A pipette's piston is pushed down by a loose rod and lifted by a coil spring. A part on top of the piston takes both forces. It comes away with the piston for steam cleaning. Heights are from the piston's shoulder, at rest.

- Yearly need: 20,000.
- Piston: 7 mm steel, with a knurled spigot of 4.5 mm, 4 mm long. Seal drag pulls on it with about 1 N.
- Spring: 11.2 mm outside, 9.6 mm inside. It pushes up at 4 mm with 5 to 7 N and must stay centred.
- Rod: 4 mm, with a 3.4 mm flat on its end, pushes down at 5.5 mm with up to 8 N. It must find its place unseen when the piston is refitted.
- Cage: two arms, 11.8 mm apart inside, guide the part. Their claws reach in to 4.5 mm from the axis, with undersides that slope 20° down to the tips. They must catch the part at 9 mm when the rod is gone, yet stay clear if it rests 0.75 mm higher.
- Steam: 121 °C for 20 minutes, with the spring pressing.

Rod and spring push against each other through this part, so the piston's joint should be left out of that path. The spigot's hole is 4.2 mm deep for a 4 mm spigot. The rod therefore bears on the 1.3 mm floor above it, and the press fit of 0.08 mm carries only the seal's 1 N. Shear round the rod's flat is 8 / (π × 3.4 × 1.3) = 0.6 MPa.

The rod's seat is the floor of a dish, 2 mm deep and 10.6 mm across its mouth, whose slope leads the rod to the centre. The dish also makes room for the claws' low tips. They hook inside its rim, and the spring's push draws the arms shut.

The rim is 11.6 mm across, which gives 0.1 mm a side between the arms. Its top at 7.5 mm leaves 1.5 mm under the claws, or 0.75 mm with the rod raised. A 9.2 mm hub centres the spring.

PVDF melts near 170 °C, well above the steam. With hub and dish on opposite sides there are no undercuts, so a plain two-plate injection mould is enough.

The model, in FreeCAD:

```python
"""Piston flange. The push rod finds the floor of its dish and bears there, against the spring; the spigot's fit carries only the seal's drag."""

import math
import FreeCAD as App
import Part
from FreeCAD import Vector

DRAFT = 0.55  # degrees, on the long faces that a core or a mould half slides along
SLOPE = math.tan(math.radians(DRAFT))
PLAY = 0.2  # between the spigot's end and the floor of its hole
ROD_D = 4
PRESS = 0.08
SPIGOT_D = 4.5
SPIGOT_L = 4
FLANGE_D, FLANGE_T, FLANGE_DISH, FLANGE_LAND, HUB_D, HUB_H = 11.6, 3.5, 2, 0.5, 9.2, 4


def half_section(*points):
    """A section on an upright plane through (across, z) points."""
    corners = [Vector(x, 0, z) for x, z in points]
    return Part.Face(Part.makePolygon(corners + corners[:1]))


hole, r, top = (SPIGOT_D - PRESS) / 2, FLANGE_D / 2, HUB_H + FLANGE_T
flange = half_section(
    (hole, 0), (HUB_D / 2 - 0.2, 0), (HUB_D / 2, HUB_H), (r, HUB_H), (r - FLANGE_T * SLOPE, top), (r - FLANGE_LAND, top),
    (ROD_D / 2, top - FLANGE_DISH), (0, top - FLANGE_DISH), (0, SPIGOT_L + PLAY), (hole, SPIGOT_L + PLAY),
).revolve(Vector(0, 0, 0), Vector(0, 0, 1), 360)

result = flange
Part.show(result)
```
